Electronics cannot be screwed to a foam drone's bay, and tape holds less well on foam, so these sit on this tray, which is fixed to the bay floor. Datum: the nose; x right, y forward, in mm.

- Bay: 144 wide, y -274 to -498, corner radius 12. The floor is hollowed out, leaving a rim 6 to 16 wide, with a gap of 76 in the middle of its rear.
- Logger board, 100 x 68, centred at y -313. It stands on four posts at x ±45, y -284 and -342, with 5 mm pegs and 8 mm feet.
- Taped down, width by length: autopilot pad 40 x 90 at (0, -440); modem 26 x 50 at (-49, -410); receiver 22 x 32 at (-47, -474); power module 20 x 36 at (52, -420).
- Leads are taped down at (65, -345) and (42, -484).
- Launch: 91 m/s² forward on about 0.25 kg.
- Every gram counts. Four a year.

Tape and glue both hold well on plywood, and a laser cuts it with all its holes in one pass, so I use a flat 3 mm sheet. It is 143 x 223 mm, 0.5 mm inside the bay's outline all round, and is glued to the rim of the floor. The launch load is only 0.25 x 91 = 23 N, on about 4,000 mm² of glue.

Four 5.1 mm holes take the pegs of the logger's posts.

The rest is weight saving. Four windows with 8 mm corners remove about a third of the sheet. The largest lies under the logger, which stands on posts and needs nothing below it; it stays 4 mm clear of the posts' feet. One is under the autopilot's pad, where a 9 mm rim is left to stick to. The other two lie behind the logger and behind the power module. Both places where leads are taped stay solid.

The part in FreeCAD (millimetres):

```python
"""Avionics tray."""

import FreeCAD as App
import Part
from FreeCAD import Vector


def grid(xs, ys):
    return [(x, y) for x in xs for y in ys]


PLY = 3
MAIN_BAY = (72, -274, -498)
LOGGER_Y = -313
LOGGER_HOLES = grid((-45, 45), (-29, 29))


def rect(x0, x1, y0, y1, r):
    box = Part.makeBox(x1 - x0, y1 - y0, PLY, Vector(x0, y0, 0))
    corners = [e for e in box.Edges if e.BoundBox.ZLength > PLY / 2]
    return box.makeFillet(r, corners)


def discs(d, *centres):
    return [Part.makeCylinder(d / 2, PLY, Vector(x, y, 0)) for x, y in centres]


def bay(half_width, front, rear, inset=0):
    return rect(inset - half_width, half_width - inset, rear + inset, front - inset, 12 - inset)


def make_avionics_tray():
    tray = bay(*MAIN_BAY, 0.5)
    cuts = discs(5.1, *[(x, LOGGER_Y + y) for x, y in LOGGER_HOLES])
    for window in ((-58, 58, LOGGER_Y - 21, LOGGER_Y + 21), (-58, 44, -380, -351), (-11, 11, -476, -404), (28, 62, -476, -446)):
        cuts.append(rect(*window, 8))
    return tray.cut(cuts)


result = make_avionics_tray()
Part.show(result)
```
